Background: a relief valve's poppet hangs in a plate, and a spring standing on the plate pulls it shut. This part passes the spring's force to the poppet's stem and ends the valve's travel.

Measured in mm upward from the plate's top, on the stem's axis:
- Stem: 3.9 across, passing right through.
- Clip on the stem: 6 outside, its underside at 14.5 when the valve is shut.
- Spring: 0.6 wire, 7.2 outside, 6.0 inside, ten turns in all, 13 long when the valve is shut.
- Travel: the stem moves down 3 and must then stop firmly, before the spring is solid.
- Neighbours: a hexagon pillar's corner and a filter tube's bore each come within about 8 of the axis.
- Load: 5.7 to 7.1 N from the spring, and a few newtons more at the stop.

Surroundings are oily gas at up to 80 °C. One per filter, 5,000 filters a year.

The spring ends at 13 mm and the clip starts at 14.5 mm, so the flange between them is 1.5 mm thick. At 9 mm across it covers the 7.2 mm spring and stays well clear of the pillar and the tube.

The stop can be part of the same piece. A sleeve runs down inside the spring for 10 mm, which leaves 3 mm to the plate when the valve is shut. When the sleeve lands, the spring is 10 mm long, and its ten turns would be solid only at 6 mm.

The sleeve is 5.6 mm outside, so it also keeps the spring upright with 0.2 mm of room on each side. Its bore of 4.0 mm slides over the stem and leaves a 0.8 mm wall, plenty for a few newtons.

Aluminium 6061-T6 cuts quickly, and the cap is drilled, turned and parted off in one chucking.

The model, in OpenSCAD:

```openscad
// Spring cap: origin on the stem's axis, under the flange, 13 above the plate's top when the valve is shut.

$fn = 96;

BREAK = 0.3;
LIFT = 3;
GUIDE_D = 4;
SPRING_L = 13;
// the cap's sleeve guides the spring and ends the lift
CAP_D = 9;
CAP_T = 1.5;
SLEEVE_D = 5.6;
SLEEVE_L = SPRING_L - LIFT;
CAP = [[SLEEVE_D - BREAK, -SLEEVE_L], [SLEEVE_D, BREAK - SLEEVE_L], [SLEEVE_D, 0], [CAP_D, 0]];

eps = 0.01;

// The face to revolve, from [diameter, height] pairs.
module half_section(points) {
    polygon([for (p = points) [p[0] / 2, p[1]]]);
}

module cap() {
    difference() {
        rotate_extrude()
            half_section(concat([[0, -SLEEVE_L]], CAP, [[CAP_D, CAP_T], [0, CAP_T]]));
        translate([0, 0, -SLEEVE_L - eps])
            cylinder(d = GUIDE_D, h = SLEEVE_L + CAP_T + 2 * eps);
    }
}

cap();
```
